Close the top of a tape cleaner's inner tray, and keep its contents in place. Datum: nozzle axis, x forward, z 0 at mid-thickness.

The tray's rim is at z 3.95. It offers three holes 3 mm deep: round, 1.6, at (64.5, 16); slots 2×1.6 at (23.5, 13.5) and (95, 7.85), pointing at the first. Reels turn about the first two points, with hubs of 8 mm radius up to z 2.35 and tape rolls out to 15.3. A pawl's two thin arms, tops at z −2.3, pass (47.7, 9.4) and (40.3, 20.1) and must not ride up.

When the tape runs out, a hook on the slider (z 2.5 to 3.8) swings from y 2.5 toward +y; it must be caught with its front face at x 42.5.

The shells' upper faces have a slot 2×5.6 at (52.4, 6.5), which brings 15 N forward, and a window 13.2×6.5 at (33.2, 11.3). Yearly need: 200,000.

Clear ABS suits a piece with a window in it. The cover is a 1.15 mm plate, moulded open and shut, with everything on it drawn along z.

Three 1.4 mm pins with crush ribs 1.8 mm across press into the 1.6 mm holes, so no screws or welding are needed. They are 2.7 mm long in holes of 3 mm, and the plate seats first.

Six ribs, three over each reel, end at z 2.5. That leaves 0.15 mm over the hubs. Two long pegs end 0.15 mm above the pawl's arms.

A tooth with its steep side at x 42.5 catches the slider's hook. It starts at y 3.4, so the hook passes it by 0.9 mm as long as tape remains.

Outside, a ramped pane snaps into the window and a barb into the slot, with 0.15 mm of play a side. The barb's steep rear face takes the 15 N, and a rib on the plate braces it.

CAD program (CadQuery, mm):

```python
"""Frame cover."""

from math import atan2, cos, degrees, radians, sin, tan
import cadquery as cq

DRAFT = 0.6
PLAY = 0.15
MID = 8.7
WAIST = -12
WINDOW, WINDOW_L, WINDOW_W = (33.2, 11.3), 13.2, 6.5
SLOT, SLOT_L, SLOT_W = (52.4, 6.5), 2, 5.6
CROWN_Y = (-12, -6, 0, 12, 25, 37)
FRONT_ROOM = {19: (4.1, 6.05, 7.15, 7.5, 7.1, 5.3), 70: (3.6, 5.55, 6.65, 7, 6.6, 4.8), 90: (3.4, 5.35, 6.45, 6.4, 4.9, 3),
              114: (3.1, 5.1, 6.2, 4.8, 2.4, 1)}
REAR_ROOM = {-1: (2.4, 3.5, 4.2, 4.6, 4.1, 2.7), 9: (3.4, 4.7, 5.4, 5.75, 5.3, 3.6), 23: (4.1, 5.7, 6.3, 6.55, 6.1, 4.3),
             44: (5, 6.5, 7.05, 7.2, 6.8, 5), 67: (5.6, 7, 7.4, 7.5, 7, 5.2)}
WALL = 1.15
CEILING = 3.95
FRAME_SIDE = -7.35
FRAME_END = 100
SUPPLY, TAKE_UP, FEED_POST = (23.5, 13.5), (64.5, 16), (95, 7.85)
BAY_R = 17.6
PIN_D = 1.6
PIN_L = 2.7
CRUSH = 0.2  # a pressed pin is so much under its hole, and so much over it across its V-shaped crush ribs
FRAME_NOSE = ((FRAME_END, 12), (87.3, 19.8))
PANE_TOP = (7.15, 7.7)
BARB_TOP = 7.85
FRONT_RUNNERS, REAR_RUNNERS = ((58, 95, 0), (50, 72, 22), (47, 62, SLOT[1])), ((14, 24, 3), (14, 38, 22))  # from x, to x, at y
ROLL_R = 15.3
DRUM_R = 7
DECK = (2.5, 3.8)
PAWL = ((SUPPLY[0] + TAKE_UP[0]) / 2, (SUPPLY[1] + TAKE_UP[1]) / 2)
PAWL_Z = (-3.5, -2.3)
PAWL_PEG = (6.5, -59)
FEELER = (46.5, 0.2)
FEELER_R = 1.5
LOCK_AT, LOCK_HOOK, LOCK_GAP = 5.5, 0.8, 0.9  # once the tape has run out, the feeler's hook holds the slider LOCK_AT into its stroke


def heading(a, b):
    return degrees(atan2(b[1] - a[1], b[0] - a[0]))


PAWL_TURN = heading(SUPPLY, TAKE_UP)


def crowned(rows, less=0, ruled=False):
    """All that lies between the two crowned faces."""
    sections = []
    for x, heights in rows.items():
        top = [(y, h - less) for y, h in zip(CROWN_Y, heights)]
        under = [(y, -h) for y, h in reversed(top)]
        section = cq.Workplane("YZ", origin=(x, 0, 0)).spline(top).lineTo(*under[0]).spline(under).close()
        sections.append(section.val())
    return cq.Solid.makeLoft(sections, ruled)


def on_bay(centre, angle):
    """The point of a reel's bay at that angle."""
    return (centre[0] + BAY_R * cos(radians(angle)), centre[1] + BAY_R * sin(radians(angle)))


def frame_plan(z, inset):
    rear = [on_bay(SUPPLY, a) for a in (90 + WAIST, 171 + WAIST / 2, 252)]
    front = [on_bay(TAKE_UP, a) for a in (45, 95.5, 146)]
    return (
        cq.Workplane("XY", origin=(0, 0, z))
        .moveTo(*rear[0])
        .threePointArc(rear[1], rear[2])
        .lineTo(rear[2][0] + (rear[2][1] - FRAME_SIDE) / tan(radians(30)), FRAME_SIDE)
        .lineTo(FRAME_END, FRAME_SIDE)
        .lineTo(*FRAME_NOSE[0])
        .lineTo(*FRAME_NOSE[1])
        .lineTo(*front[0])
        .threePointArc(front[1], front[2])
        .close()
        .offset2D(-inset, "intersection")
    )


def pane(z, inset=0):
    """The ramped pane that snaps into a window of the rear shell, or with an inset its hollow."""
    half = WINDOW_L / 2 - PLAY - inset
    return (
        cq.Workplane("XZ", origin=(*WINDOW, 0))
        .polyline([(-half, z), (half, z), (half - 0.05, PANE_TOP[1] - inset), (0.05 - half, PANE_TOP[0] - inset)])
        .close()
        .extrude(WINDOW_W / 2 - PLAY - inset, both=True)
    )


def barb(z):
    """Snaps into a slot of the front shell, and takes the hand's push from it."""
    half = SLOT_L / 2 - PLAY
    return (
        cq.Workplane("XZ", origin=(*SLOT, 0))
        .polyline([(-half, z), (half, z), (half - 0.05, BARB_TOP - 0.85), (0.4 - half, BARB_TOP), (0.04 - half, BARB_TOP)])
        .close()
        .extrude(SLOT_W / 2 - PLAY, both=True)
    )


def runners(z):
    """Ribs from z outward, on which the shells ride; one of them braces the barb."""
    part = cq.Workplane("XY")
    for ribs, room in ((FRONT_RUNNERS, crowned(FRONT_ROOM, PLAY / 2, ruled=True)), (REAR_RUNNERS, crowned(REAR_ROOM, PLAY / 2))):
        for x0, x1, y in ribs:
            rib = cq.Workplane("XY", origin=(x0, y, z)).box(x1 - x0, WALL, MID, centered=(False, True, False))
            part = part.add(rib.intersect(cq.Workplane(obj=room)))
    return part


top = CEILING + WALL
cover = frame_plan(CEILING, 0.5).extrude(WALL).faces(">Z").edges().chamfer(0.7)

pins = [SUPPLY, TAKE_UP, FEED_POST]  # with crush ribs, pressed into the axles and the feed post
cover = cover.union(
    cq.Workplane("XY", origin=(0, 0, CEILING)).pushPoints(pins).circle((PIN_D - CRUSH) / 2).extrude(-PIN_L)
)
cover = cover.faces("<Z").edges().chamfer(0.3)
for p in pins:
    cover = cover.union(
        cq.Workplane("XY", origin=(*p, CEILING))
        .transformed(rotate=(0, 0, heading(TAKE_UP, p)))
        .polygon(4, PIN_D + CRUSH)
        .extrude(0.6 - PIN_L)
    )

for centre, first in ((SUPPLY, 120), (TAKE_UP, 30)):  # ribs that keep the reels and their rolls down
    cover = cover.union(
        cq.Workplane("XY", origin=(*centre, CEILING))
        .polarArray((DRUM_R + ROLL_R) / 2, first, 60, 3, fill=False)
        .rect(ROLL_R - DRUM_R + 1, 1)
        .extrude(DECK[0] - CEILING)
    )
cover = cover.union(  # tooth for the feeler's hook
    cq.Workplane("XY", origin=(FEELER[0] + FEELER_R - LOCK_AT, FEELER[1] + FEELER_R + LOCK_HOOK + LOCK_GAP, CEILING))
    .polyline([(0, 0), (2, 0), (3.5, 1.3), (0.25, 1.3)])
    .close()
    .extrude(DECK[0] - CEILING)
)

peg_l = CEILING - PAWL_Z[1] - PLAY
peg = cq.Solid.makeCone(0.9, 0.9 - peg_l * tan(radians(DRAFT)), peg_l, cq.Vector(0, 0, 0), cq.Vector(0, 0, -1))
pegs = (  # keep the pawl's arms down
    cq.Workplane("XY", origin=(*PAWL, CEILING))
    .polarArray(PAWL_PEG[0], PAWL_TURN + PAWL_PEG[1], 360, 2)
    .eachpoint(lambda loc: peg.moved(loc), True)
)
cover = (
    cover.union(pegs)
    .union(runners(top - WALL / 2))
    .union(barb(top))
    .union(pane(top))
    .cut(pane(CEILING, WALL))
)

result = cover
```
